- Position: on top of a two-blade folding propeller, where it supports the upper ends of both blade screws.
- Seat: a block 10 x 9 mm on the rotor axis, its top at z = 0.
- Blade screws at x ±10.5: shoulder 4 mm, with its upper end at z 1.4; head 6 mm across and 1.3 high.
- Centre screw: M2.5 button head, 4.7 mm across and 1.4 high, clamping this part to the block.
- Under each end a wave washer, 8 mm across, presses upward with about 5 N.
- Load: half of each blade's 210 N pull, so 105 N outward at each screw.
- Speed up to 6,500 rpm, outdoors; 12,000 needed a year.

Without a second support the blade screws would be cantilevers, so this plate ties their upper ends together. The two pulls are equal and opposite and cancel within it.

It is a flat bar, 31 x 10 mm and 2.8 thick, moulded in PA6-GF30. The ends reach 5 mm beyond the screw axes and so cover the washers. The 4.2 mm holes give the shoulders 0.1 mm a side.

All three heads sit in counterbores 1.4 mm deep, so none stands proud. That leaves 1.4 mm beneath them, which puts the blade screws' heads exactly at the end of their shoulders. Bearing pressure there is 105 N / (4 x 1.4 mm) = 19 MPa. Beside a hole some 13 mm² carry the pull at 8 MPa.

The sides have 3° of draft and the corners a 3.5 mm radius, and a plain two-plate mould makes it.

CAD program (CadQuery, mm):

```python
"""Hub plate."""

import cadquery as cq

SCREW_HOLE = 2.9
PLATE_H = 2.8
BLADE_PIVOT = 10.5
ROOT_D = 10
PIN_D = 4
PLATE_SINK = 1.4


def make_hub_plate():
    outline = (
        cq.Sketch()
        .rect(2 * BLADE_PIVOT + ROOT_D, ROOT_D)
        .vertices()
        .fillet(3.5)
    )
    return (
        cq.Workplane("XY")
        .placeSketch(outline)
        .extrude(PLATE_H, taper=3)
        .faces(">Z")
        .workplane(origin=(0, 0, PLATE_H))
        .pushPoints([(BLADE_PIVOT, 0), (-BLADE_PIVOT, 0)])
        .cboreHole(PIN_D + 0.2, 6.3, PLATE_SINK)
        .pushPoints([(0, 0)])
        .cboreHole(SCREW_HOLE, 5, PLATE_SINK)
    )


result = make_hub_plate()
```
